On a robot's swinging arm, a cable leaves the hollow pivot axle and runs along the outside to a hole further out. It needs protection, and the wheel at the arm's tip must not catch on edges. Distances are in mm along the arm from the pivot; heights are from its outer face.
- Arm: 36 wide, with a round end 42 across at the pivot.
- Cable: 4 thick, out at 0, back in at 106, at a height of 11.5 between.
- M3 threads at 100, 11.5 to each side of the middle.
- Screw heads to clear: six round the pivot, within radius 18.3, 3 high; one at 92, 10.5 across, 3.3 high.
- Tyre: begins at 122.5, from 1.5 to 22.5 high.
- A step's edge may press with 60 N as the arm slides past.
- Mud and water. 100 a year.

Two jobs meet on the same strip of arm, so one hollow piece does both. A wedge rises from near the arm's face to 22 mm just ahead of the tyre, at about 27 degrees. An edge rides up it instead of catching on the front of the tyre. It ends at 114 mm, 8.5 mm short of the tyre.

From the wedge a duct 14 mm wide and 16 mm high runs back to the pivot. With 2 mm walls it is 14 mm high inside, which leaves 0.5 mm over the cable. At the pivot it widens to a round cap of 21 mm radius that covers the six screw heads.

Such a shell, open only towards the arm, needs no tooling when it is sintered in PA12, and the nylon takes knocks. Two posts 10 mm across carry the M3 screws straight on to the arm. Their heads sit in wells, 4.5 mm above the arm, where edges cannot reach them. The hollow between them also clears the single screw head.

The model, in FreeCAD:

```python
"""Cable guard."""

import FreeCAD as App
import Part
from FreeCAD import Vector

TAIL_L = 156
ARM_R = 18
ROD_S = (92, TAIL_L)
ARM_BOSS = 21
GUARD_TOP, GUARD_TIP, GUARD_OUT, GUARD_SEAT, GUARD_SCREWS = 114, 72, 22, 4.5, [(t, 100) for t in (-11.5, 11.5)]
CLEAR = {2: 2.4, 2.5: 2.9, 3: 3.4, 4: 4.5, 5: 5.5, 6: 6.6}


def top(points, z):
    return [Vector(x, y, z) for x, y in points]


def bosses(places, d, depth):
    return [Part.makeCylinder(d / 2, depth, p - Vector(0, 0, depth)) for p in places]


def holes(shape, places, d, depth):
    return shape.cut([Part.makeCylinder(d / 2, depth, p - Vector(0, 0, depth)) for p in places])


def spotfaces(shape, places, d, height):
    return shape.cut([Part.makeCylinder(d / 2, height, p) for p in places])


def guard_body(inset, duct):
    """The wedge that leads obstacles past the arm's wheel; if duct is true, it runs back to the pivot as a duct over the axle's end."""
    y = ARM_R - inset
    wedge = [
        (GUARD_TIP + 2 * inset, -inset),
        (GUARD_TOP - inset, -inset),
        (GUARD_TOP - inset, GUARD_OUT - inset),
        (GUARD_TOP - 4 - inset / 2, GUARD_OUT - inset),
        (GUARD_TIP + 2 * inset, 2.5 - inset),
    ]
    wire = Part.makePolygon([Vector(x, y, z) for x, z in wedge + wedge[:1]])
    body = Part.Face(wire).extrude(Vector(0, -2 * y, 0))
    if duct:
        r, z = 7 - inset, -inset
        slot = Part.Wire([
            Part.makeLine(Vector(0, -r, z), Vector(100, -r, z)),
            Part.Arc(Vector(100, -r, z), Vector(100 + r, 0, z), Vector(100, r, z)).toShape(),
            Part.makeLine(Vector(100, r, z), Vector(0, r, z)),
            Part.makeLine(Vector(0, r, z), Vector(0, -r, z)),
        ])
        run = Part.Face(slot).extrude(Vector(0, 0, 16))
        pivot = Part.makeCylinder(ARM_BOSS - inset, 16, Vector(0, 0, z))
        body = body.fuse(run.fuse(pivot).removeSplitter()).removeSplitter()
    return body


duct = True

seats = top([(s, t) for t, s in GUARD_SCREWS], GUARD_SEAT)
core = guard_body(1, False)
posts = [b.common(core) for b in bosses([p + Vector(0, 0, 30) for p in seats], 10, 30 + GUARD_SEAT)]

shell = guard_body(0, duct).cut(guard_body(2, duct))
shell = shell.fuse(posts).removeSplitter()
shell = spotfaces(shell, seats, 6.2, 30)
shell = holes(shell, seats, CLEAR[3], GUARD_SEAT)
shell = spotfaces(shell, [Vector(ROD_S[0], 0, 0)], 11.5, 4)

result = shell.removeSplitter()
Part.show(result)
```
